The tailplane of a twin-tailed drone bridges the gap between its two fins and lifts out for transport. This is its front spar.

- The fins' inner faces are 1,120 mm apart, and the tailplane drops in between them from above.
- At each end an M4 screw comes through the fin on the spar's axis and pulls the spar against a sleeve 7 mm across. A threaded insert will be bonded into the spar to suit.
- Six ribs stand along the spar, and the tailplane's skins are bonded to them.
- At the spar's place, 22 mm behind the leading edge, the skins leave 17 mm of height.
- Load: 109 N of lift up or down, spread over the span.
- 60 a year.

With 109 N spread over 1,120 mm and an end held at each fin, the middle sees 109 x 1.12 / 8 = 15.3 N m. I use round tube, 12 x 1.5 mm, in 6061-T6. Its section modulus is 116 mm3, so the stress is 132 MPa, about half the yield, even if the spar carries everything alone.

Alone it would also bow by some 40 mm. The skins, bonded to the ribs into a closed box, have to supply the stiffness.

A round tube leaves room under the skins and needs only a round hole in each rib. Its 9 mm bore takes the threaded inserts, so the end screws pull straight along the axis. I saw it to 1,119.8 mm, 0.1 mm short at each fin, so that the tailplane drops in without force. It needs no other machining.

The model, in FreeCAD:

```python
"""Tailplane spar."""

import FreeCAD as App
import Part
from FreeCAD import Vector

SEAM = 0.2  # how much shorter the spar is than the gap between the fins
TAILPLANE_Y = 560
TAILPLANE_SPAR_D = 12
TAILPLANE_SPAR_WALL = 1.5

TAILPLANE_SPAR_L = 2 * TAILPLANE_Y - SEAM
d = TAILPLANE_SPAR_D
wall = TAILPLANE_SPAR_WALL
length = TAILPLANE_SPAR_L

outside = Part.makeCylinder(d / 2, length)
bore = Part.makeCylinder(d / 2 - wall, length)

result = outside.cut(bore)
Part.show(result)
```
